The vertical ram of a gantry robot is a steel tube, 200 mm square with a 6 mm wall. A toothed rack has to be seated on one of its faces, parallel to the guide rails on two other faces. Measure across from the rack's pitch line and along from the rack's end.

The rack is 1000 mm long and 29 mm thick, with its back 26 mm behind the pitch line. Its M8 screw holes are 17 mm behind that line, every 125 mm from 62.5; 8 mm dowels go in at 250 and 750. The pinion's teeth reach 3 mm past the pitch line. The pinion also overhangs the rack's seated side by 1 mm, and its end fastening stands a further 16 mm toward the tube, which it mustn't touch.

The drive pushes up to 14.4 kN along the rack, and the teeth press it backward with about 5.6 kN. 40 a year.

A thin tube wall is neither flat enough nor thick enough for a rack, so a solid S235 bar is welded on and machined there. Its seat and ledge are milled in the same operation as the rails' seats, which is what makes them parallel.

The seat is 28 mm above the tube. The pinion and its fastening use 17 mm of that, leaving 11 mm clear. Across, the bar starts 5 mm behind the pitch line, so the passing teeth miss it by 2 mm.

Behind the rack a ledge stands 4 mm high and 9 mm wide. It lines the rack up and takes the 5.6 kN that presses it backward, so the screws needn't.

Eight M8 threads, 13 mm deep, and two dowel holes of the same depth match the rack. All are blind and end inside the bar, so the tube wall stays whole.

CAD program (FreeCAD, mm):

```python
"""Z rack pad."""

import FreeCAD as App
import Part
from FreeCAD import Vector

PITCH = {6: 1, 8: 1.25, 10: 1.5, 12: 1.75, 16: 2, 20: 2.5, 24: 2, 25: 1.5}  # the last two are fine threads


def row(length, pitch):
    """Holes at this pitch, the first and last half a pitch from the ends."""
    return [pitch * (k + 0.5) for k in range(round(length / pitch))]


RACK = 1000
RACK_BACK, RACK_HOLE = 26, 17  # from the pitch line
RACK_PITCH = 125
RACK_PAD, RACK_THREAD = (5, 35), 13  # the pad's edges, from the pitch line
LEDGE = 4  # height of the milled shoulders that line up rails and racks
DOWEL, DOWEL_PITCH = (8, 40), 500
DOWEL_HOLE = 7.99
RACK_PIN_DEPTH = 13
Z_RACK_SEAT = 28  # high enough for the pinion's end bolt to pass the ram
Z = Vector(0, 0, 1)

RACK_TAPS, RACK_PINS = ([(x, RACK_HOLE) for x in row(RACK, pitch)] for pitch in (RACK_PITCH, DOWEL_PITCH))


def drill(piece, points, diameter, depth, z):
    """Holes that run down from the height z."""
    return piece.cut([Part.makeCylinder(diameter / 2, depth, Vector(x, y, z), -Z) for x, y in points])


def tap(piece, points, size, depth, z):
    """Blind threads, drilled three pitches deeper."""
    piece = drill(piece, points, size, depth, z)
    return drill(piece, points, round(size - PITCH[size] + 0.01, 1), depth + 3 * PITCH[size], z)


def dowel_holes(piece, points, depth, z, diameter=DOWEL_HOLE):
    """Blind holes for dowels, down from the height z; they end in the drill's point."""
    piece = drill(piece, points, diameter, depth, z)
    return piece.cut([Part.makeCone(diameter / 2, 0, 0.3 * DOWEL[0], Vector(x, y, z - depth), -Z) for x, y in points])


def pad(ends, edges, seat, taps, thread, pins, ledge):
    """A flat on a tube; its seat, the ledge (ends, edges) beside it and its blind holes are cut after welding."""
    flat, shoulder = (
        Part.makeBox(xs[1] - xs[0], ys[1] - ys[0], height, Vector(xs[0], ys[0], 0))
        for xs, ys, height in [(ends, edges, seat), (*ledge, seat + LEDGE)]
    )
    piece = flat.fuse(shoulder).removeSplitter()
    piece = tap(piece, taps, 8, thread, seat)
    piece = dowel_holes(piece, pins, RACK_PIN_DEPTH, seat)
    return piece.removeSplitter()


seat = Z_RACK_SEAT

result = pad((0, RACK), RACK_PAD, seat, RACK_TAPS, RACK_THREAD, RACK_PINS, ((0, RACK), (RACK_BACK, RACK_PAD[1])))
Part.show(result)
```
